Please design the moving plate of a 24 V holding brake. Springs push it onto a friction disc; a coil pulls it back by 0.12 mm.

Positions are from the shaft's axis:
- Magnet: an inner pole from 9 to 15.6 mm diameter, an outer pole from 24.2 to 32 mm. All the flux of the inner pole crosses your part.
- Springs: six of 10.8 N, 2.3 mm across, at radius 14.1 mm, every 60° from 0°.
- Friction disc: touches between 19 and 24.2 mm diameter, and turns the plate with up to 0.21 Nm.
- Three fixed posts, 3.4 mm across, at radius 14.1 mm, at 30, 150 and 270°. They must stop the plate turning, but let it slide.
- Shaft: 7.6 mm, turning. Housing: 33.2 mm bore.

The posts' length will follow your thickness, whose share of the air gap's tolerance is ±0.005 mm. It runs dry, at up to 130 °C; 20,000 a year.

The plate is part of a magnetic circuit, so it is soft steel, DC01, blanked with its slots in one stroke.

Flux sets the thickness. The inner pole has 128 mm² of face; at its rim the flux must pass a cylinder of π x 15.6 x 2.4 = 118 mm². At 2.4 mm the plate is therefore worked only slightly harder than the pole.

Three slots open to the rim fork round the posts. At 3.55 mm they slide freely and allow about 0.3° of turn either way. The disc's torque puts 0.21 / 0.0141 / 3 = 5 N on each post, which the slot's side takes easily. The slots lie midway between springs, so every spring has solid metal under it.

The bore of 9 mm matches the pole's and clears the shaft by 0.7 mm. Zinc comes first and grinding last: this holds ±0.005 mm and leaves bare friction and pole faces.

CAD program (CadQuery, mm):

```python
"""Armature."""

import math

import cadquery as cq

SPOKE_ANGLES = (30, 150, 270)
BRAKE_D = 32
ARMATURE_T = 2.4
ARMATURE_BORE = 9
FORK_PLAY = 0.15
BRAKE_CIRCLE = 28.2
SPACER_D = 3.4


def is_fork_corner(edge):
    c = edge.Center()
    return math.hypot(c.x, c.y) > BRAKE_D / 2 - 0.1 and abs(c.y) > 1


# forks on the spacers
forks = (
    cq.Workplane("XY")
    .polarArray(BRAKE_CIRCLE / 2 + 2, SPOKE_ANGLES[0], 360, len(SPOKE_ANGLES))
    .slot2D(4 + SPACER_D + FORK_PLAY, SPACER_D + FORK_PLAY)
    .extrude(ARMATURE_T)
)

armature = (
    cq.Workplane("XY")
    .circle(BRAKE_D / 2)
    .circle(ARMATURE_BORE / 2)
    .extrude(ARMATURE_T)
    .cut(forks)
    .edges("|Z")
    .filter(is_fork_corner)
    .fillet(0.8)
)

result = armature
```
